This is the body-side half of the right arm's cover on a waitress-shaped robot. It carries no food. A steel tube inside does that.

Datum: the shoulder axis where it meets the arm's middle plane. The outer half meets yours on that plane, along this outline:

- top 53 above
- 52 ahead and 52 behind at shoulder level
- elbow's lowest point 349 below
- crook 53 ahead, 255 below
- wrist end 279 ahead, from 197 to 239 below

The 20 mm tube runs straight down, bends at the elbow, where its underside is 310 below, and leaves at the wrist. A bar 24 x 20 enters from the body along the shoulder axis, with a 3.5 mm cable under it. The arm leans 3.5 degrees out at the elbow and toes 5.5 degrees in at the hand, so the bar isn't square to the middle plane: it crosses your half's wall nearly 4 ahead of the datum and 2 above it. At the wrist a hand's spigot goes 10 mm in; the hand is 51 wide there. The torso's flank is 46 inside the middle plane at shoulder level. A strip 20 wide is bonded behind the seam, 10 on each half, and is open over the elbow's drain. At the shoulder a collar is bonded to the bar and to the outside of your half. Chairs knock the arm, and soup can run in. 150 a year.

With no food load to carry, this half only has to keep its shape and survive knocks. ABS sheet, vacuum-formed in a hollow tool, trimmed and painted, does that at 150 a year without an injection mould. Parting the arm on its middle plane lets the half leave the tool, and the surface leans in slightly next to the parting as draft. The sheet thins to 2.6 mm.

At the shoulder it bulges 40 mm toward the body, which leaves about 6 mm to the torso. In the upper arm it is at least 34 mm deep, so the tube has over 20 mm round it for the cable.

The shoulder hole is 38 mm. The bar measures 31 mm across its corners, and the cable passes beneath it. A 6 mm drain sits at the elbow's lowest point, just beside the seam, so that whatever gets in runs out again. The wrist end is cut square for the hand.

The part in CadQuery (millimetres):

```python
"""Right arm inner, drawn as the left one and mirrored. The brief's datum lies at (0, 24, 1170); in the result -y is ahead, z up the arm and +x toward the body."""

import math
import cadquery as cq

ARM = [(22, 1223, 26, 1223, 2, 2, 2, 2), (10, 1222, 38, 1222, 13, 12, 2, 2), (-6, 1215, 54, 1215, 28, 26, 2.1, 2.1), (-20, 1198, 68, 1198, 40, 37, 2.2, 2.3),
       (-28, 1170, 76, 1170, 44, 40, 2.3, 2.6), (-26, 1120, 75, 1120, 42, 37, 2.3, 2.5), (-22, 1050, 72, 1050, 39, 34, 2.3, 2.3),
       (-17, 980, 70, 975, 37, 34, 2.3, 2.3), (-15, 942, 70, 905, 39, 35, 2.3, 2.3), (-19, 924, 62, 848, 41, 34, 2.4, 2.4),
       (-29, 915, 25, 821, 40, 33, 2.5, 2.5), (-46, 914, -25, 824, 38, 33, 2.5, 2.5), (-84, 923, -89, 845, 35, 32, 2.3, 2.3),
       (-143, 942, -148, 876, 30, 29, 2.2, 2.2), (-202, 962, -204, 908, 27, 27, 2.3, 2.3), (-235, 971, -235, 924, 26, 26, 2.6, 2.6),
       (-255, 973, -255, 931, 26, 26, 2.7, 2.7), (-272, 973, -272, 935, 26, 26, 2.7, 2.7)]
ARM_WALL = 2.6
SEAM = 0.08  # half the glue line between two halves
PAST = 6  # how far a half's surface runs on past its parting
DRAFT = 0.6  # how far a formed half leans in next to its parting
SHOULDER, ARM_LEAN, ARM_TOE = cq.Vector(196, 24, 1170), 3.5, 5.5  # elbows lean out, hands toe in
SHOULDER_HOLE = 38
WRIST_Y = -255
DRAIN, DRAIN_D = (-7, 12, 822), 6  # at the lowest point of each elbow, beside the seam


def block(x0, x1, y0, y1, z0, z1):
    """A box between two corners."""
    middle = ((x0 + x1) / 2, (y0 + y1) / 2, (z0 + z1) / 2)
    return cq.Workplane("XY").box(abs(x1 - x0), abs(y1 - y0), abs(z1 - z0)).translate(middle)


def running(gaps):
    """The distance run at each point, from the gaps between them."""
    run = [0]
    for gap in gaps:
        run.append(run[-1] + gap)
    return run


def gap_at(run, s):
    """The index of the gap that holds the distance s."""
    return min(sum(r <= s for r in run), len(run) - 1) - 1


def eased(rows, step, sizes=6):
    """Rows at even steps on smooth curves through the given ones; the first columns are sizes."""
    gaps = [math.dist(a[:sizes], b[:sizes]) / math.sqrt(2) for a, b in zip(rows, rows[1:])]
    rates = [[(v - u) / h for u, v in zip(a, b)] for a, b, h in zip(rows, rows[1:], gaps)]
    slopes = [rates[0], *([2 * p * q / (p + q) if p * q > 0 else 0 for p, q in zip(a, b)] for a, b in zip(rates, rates[1:])), rates[-1]]
    run, out = running(gaps), []
    count = round(run[-1] / step)
    for i in range(count + 1):
        k = gap_at(run, i * run[-1] / count)
        h, t = gaps[k], (i * run[-1] / count - run[k]) / gaps[k]
        out.append([(1 + 2 * t) * (1 - t) ** 2 * a + t * (1 - t) ** 2 * h * p + t * t * (3 - 2 * t) * b + t * t * (t - 1) * h * q
                    for a, b, p, q in zip(rows[k], rows[k + 1], slopes[k], slopes[k + 1])])
    return [out[0], *([(u + 4 * v + w) / 6 for u, v, w in zip(a, b, c)] for a, b, c in zip(out, out[1:], out[2:])), out[-1]]


def spot(row, side, turn, lean=0):
    """The point of a row's half section, turn radians from its crest; lean gives draft next to the parting."""
    u0, v0, u1, v1 = row[:4]
    high, power = row[4 + (side < 0)], row[6 + (side < 0)]
    reach = (abs(math.sin(turn)) ** power + abs(math.cos(turn)) ** power) ** (-1 / power)
    across, up = reach * math.sin(turn), reach * math.cos(turn) * high
    across *= 1 - lean * (1 - math.exp(-up / 15)) / max(math.hypot(u1 - u0, v1 - v0) / 2, 20)
    return cq.Vector(side * up, (u0 + u1 + across * (u1 - u0)) / 2, (v0 + v1 + across * (v1 - v0)) / 2)


def net(rows, side, lean=0, steps=24):
    """Points on one half of a body, evenly spaced along each row and running on past the parting."""
    out = []
    past = cq.Vector(side * PAST, 0, 0)
    for row in rows:
        fine = [spot(row, side, math.pi * (k / 96 - 0.5), lean) for k in range(97)]
        flare = (fine[-1] - fine[0]).normalized() * (PAST * lean / 15)
        fine = [fine[0] - past - flare, *fine, fine[-1] - past + flare]
        run = running((b - a).Length for a, b in zip(fine, fine[1:]))
        marks = [(gap_at(run, s), s) for s in (run[-1] * k / steps for k in range(steps + 1))]
        out.append([fine[i] + (fine[i + 1] - fine[i]) * ((s - run[i]) / (run[i + 1] - run[i])) for i, s in marks])
    return out


def grown(points, by):
    """A net moved outward along its normals (inward if by is negative); its first and last rows stay flat."""
    last, wide, out = len(points) - 1, len(points[0]) - 1, []
    normal = lambda i, j: (points[i][min(j + 1, wide)] - points[i][max(j - 1, 0)]).cross(points[min(i + 1, last)][j] - points[max(i - 1, 0)][j]).normalized()
    middle = points[last // 2]
    by *= math.copysign(1, normal(last // 2, wide // 2).dot(middle[wide // 2] - (middle[0] + middle[-1]) * 0.5))
    for i, row in enumerate(points):
        moves = [normal(i, j) * by for j in range(wide + 1)]
        if i in (0, last):
            axis = (row[-1] - row[0]).cross(row[wide // 2] - row[0]).normalized()
            moves = [m - axis * (m - moves[wide // 2]).dot(axis) for m in moves]
        out.append([p + m for p, m in zip(row, moves)])
    return out


def lofted(points, by=0):
    """The solid under a net, grown by so much."""
    rows = grown(points, by) if by else points
    return cq.Solid.makeLoft([
        cq.Wire.assembleEdges([cq.Edge.makeSpline(r, parameters=list(range(len(r)))), cq.Edge.makeLine(r[-1], r[0])])
        for r in rows
    ])


ARM_ROWS = eased(ARM, 9)


def arm_body(side, by=0):
    """The left arm's outer (1) or inner (-1) half, in the arm's own frame."""
    return cq.Workplane(obj=lofted(net(ARM_ROWS, side, DRAFT, 16), by))


# the shoulder hole's centre, taken back into the arm's own frame
ARM_HOLE = (
    cq.Location((0, SHOULDER.y, SHOULDER.z))
    * cq.Location((0, 0, 0), (0, 1, 0), ARM_LEAN)
    * cq.Location((0, 0, 0), (0, 0, 1), ARM_TOE)
    * cq.Location((-36, 0, 0))
).toTuple()[0]


def arm_half(side):
    return (
        arm_body(side)
        .intersect(block(side * SEAM, side * 80, WRIST_Y + SEAM, 150, 750, 1300))
        .cut(arm_body(side, -ARM_WALL))
    )


def make_left_arm_inner():
    shoulder_hole = cq.Workplane("YZ", origin=ARM_HOLE).circle(SHOULDER_HOLE / 2).extrude(16, both=True)
    drain = cq.Workplane("XY", origin=DRAIN).circle(DRAIN_D / 2).extrude(12, both=True)
    return arm_half(-1).cut(shoulder_hole).cut(drain)


piece = make_left_arm_inner()

result = piece.mirror("YZ")
```
